The dust drawer of a robot vacuum needs a lid that opens 90 degrees for emptying and seals when shut. Datum: the hinge line, at the height of the drawer's rim; x aft, y to the robot's left from its middle. The drawer's front wall is at x 2.6. The opening's outline widens from 166 mm there to 244 mm at x 70, then follows the robot's round rim to 235 mm at x 75, where a fixed cover begins. Two ears with inner faces at y ±18.25 hold 2 mm steel pins that reach inward to y ±12.7. Magnets, 8 × 3 mm, lie in the drawer at x 61.4, y ±92, 3.2 mm below the rim; matching ones belong in the lid. Notches in the drawer's rim, 1.45 mm deep from x 47 to 61, let a nail under both ends of the lid. A filter's top lies 4.5 mm below the rim, from y −50 to 76, centred at x 39.4. A foam gasket on the lid pushes up with about 12 N. The robot's shell passes 2.8 mm above the rim. Suction is 3,100 Pa, and owners drop things; 30,000 a year.

Polycarbonate survives being dropped and is stiff enough thin. The shell leaves 2.8 mm, so the plate is 2.5 mm thick. Full suction over its 72 mm depth bends it by only about 2 MPa (0.0031 × 72² / 8 / 1.04).

A tongue 36 mm wide runs forward between the ears to two barrels, 4.7 mm across, bored 2.12 mm for the pins. Under the hinge line the tongue has a tail 2.6 mm deep. At 90 degrees it lies flat against the drawer's front wall and stops the lid, so no separate stop is needed.

Two round bosses hold the magnets 0.2 mm above those in the drawer. They sit 61 mm from the hinge, while the gasket pushes at about 40, so the magnets have the better lever. Two slim posts end 0.2 mm above the filter and keep it from lifting. Three grooves, 0.6 mm deep, at the left rear corner give the thumb a grip, while a nail in the rim's notch lifts the edge.

The model, in CadQuery:

```python
"""Bin lid, drawn in its place in the robot: the origin is the robot's centre on the floor, x forward, y left, z up.
The hinge line lies at x -42.6, z 63.5. The tank is the drawer."""

import math
import cadquery as cq

RADIUS = 166.5
DRAFT = 1
GEAR_BORE = 2.12
TANK_FRONT = -45.2
TANK_HALF = 83
TANK_SLANT = 30
TANK_RIM = 63.5
TANK_TOP = 66
PARTITION_X = -118
HINGE_X, HINGE_Y, HINGE_PIN = -42.6, (18, 22.7), 10  # the lid's tongue ends at the first y, the tank's ears at the second
MAGNETS, MAGNET, MAGNET_Z = [(-104, s * 92) for s in (1, -1)], (8, 3), 60.4
FILTER_AT = (-82, 13, 53)
FILTER_SIZE = (46, 126, 12)
LID_GRIP, GRIP_GROOVES, GRIP_GROOVE = (-105, 103), (-5, 0, 5), (16, 2.4, 0.6)  # grooves for the thumb at the lid's left corner


def post(x, y, d, z0, z1, draft):
    """A round post, d across at z0."""
    height = abs(z1 - z0)
    tip = d / 2 - height * math.tan(math.radians(draft))
    return cq.Workplane(obj=cq.Solid.makeCone(d / 2, tip, height, cq.Vector(x, y, z0), cq.Vector(0, 0, z1 - z0)))


def hole(x, y, d, z0, z1, lead=0.3):
    """A hole from its mouth at z0 to z1, with a lead-in."""
    profile = [(0, z0), (d / 2 + lead, z0), (d / 2, z0 + math.copysign(lead, z1 - z0)), (d / 2, z1), (0, z1)]
    return cq.Workplane("XZ", origin=(x, y, 0)).polyline(profile).close().revolve(360, (0, 0, 0), (0, 1, 0))


def cross_pin(d, y0, y1):
    """A pair of pins on the hinge line, from y0 out to y1 on both sides."""
    pin = cq.Workplane("XZ", origin=(HINGE_X, y1, TANK_RIM)).circle(d / 2).extrude(y1 - y0)
    return pin.mirror("XZ", union=True)


# the top: a straight front, slanted sides and the body's circle
back = PARTITION_X + 0.3
back_half = TANK_HALF + (TANK_FRONT - back) * math.tan(math.radians(TANK_SLANT))
plan = (
    cq.Workplane("XY", origin=(0, 0, TANK_RIM))
    .polyline([(TANK_FRONT, -TANK_HALF), (TANK_FRONT, TANK_HALF), (back, back_half), (back, -back_half)])
    .close()
    .extrude(TANK_TOP - TANK_RIM)
)
lid = (
    cq.Workplane("XZ")
    .polyline([(0, TANK_RIM), (RADIUS, TANK_RIM), (RADIUS - 0.1, TANK_TOP), (0, TANK_TOP)])
    .close()
    .revolve(360, (0, 0, 0), (0, 1, 0))
    .faces(">Z")
    .edges()
    .fillet(1.5)
    .intersect(plan)
)

# the tongue and its hinge
low = TANK_RIM + TANK_FRONT - HINGE_X
tongue = (
    cq.Workplane("XZ")
    .polyline([
        (TANK_FRONT - 1, TANK_RIM),
        (HINGE_X - 1.4, TANK_RIM),
        (HINGE_X - 1.3, low + 0.7),
        (HINGE_X + 0.2, low),
        (HINGE_X + 5.9, low),
        (HINGE_X + 6, TANK_RIM),
        (HINGE_X + 1.3, TANK_RIM),
        (HINGE_X + 1.2, TANK_TOP),
        (TANK_FRONT - 1, TANK_TOP),
    ])
    .close()
    .extrude(HINGE_Y[0], both=True)
)
lid = lid.union(tongue).union(cross_pin(4.7, HINGE_Y[1] - HINGE_PIN - 1.5, HINGE_Y[0]))

for x, y in MAGNETS:
    lid = lid.union(post(x, y, MAGNET[0] + 2.8, TANK_RIM + 1, MAGNET_Z + 0.1, DRAFT))
for s in (1, -1):  # pads keep the filter down
    y = FILTER_AT[1] + s * (FILTER_SIZE[1] / 2 - 1)
    lid = lid.union(post(FILTER_AT[0], y, 3.6, TANK_RIM + 1, FILTER_AT[2] + FILTER_SIZE[2] / 2 + 0.2, DRAFT))

lid = lid.cut(cross_pin(GEAR_BORE, HINGE_Y[1] - HINGE_PIN - 0.5, 30))
for x, y in MAGNETS:
    lid = lid.cut(hole(x, y, MAGNET[0] + 0.15, MAGNET_Z + 0.1, MAGNET_Z + 0.1 + MAGNET[1], 0.2))

length, width, depth = GRIP_GROOVE
slant = math.radians(TANK_SLANT)
grip = cq.Plane(origin=(*LID_GRIP, TANK_TOP), xDir=(math.cos(slant), -math.sin(slant), 0), normal=(0, 0, 1))
groove = cq.Sketch().rect(length, width).vertices().fillet(1).reset()
grooves = (
    cq.Workplane(grip)
    .placeSketch(*(groove.moved(cq.Location(cq.Vector(0, y, 0))) for y in GRIP_GROOVES))
    .extrude(-depth, taper=10)
)
lid = lid.cut(grooves)

result = lid
```
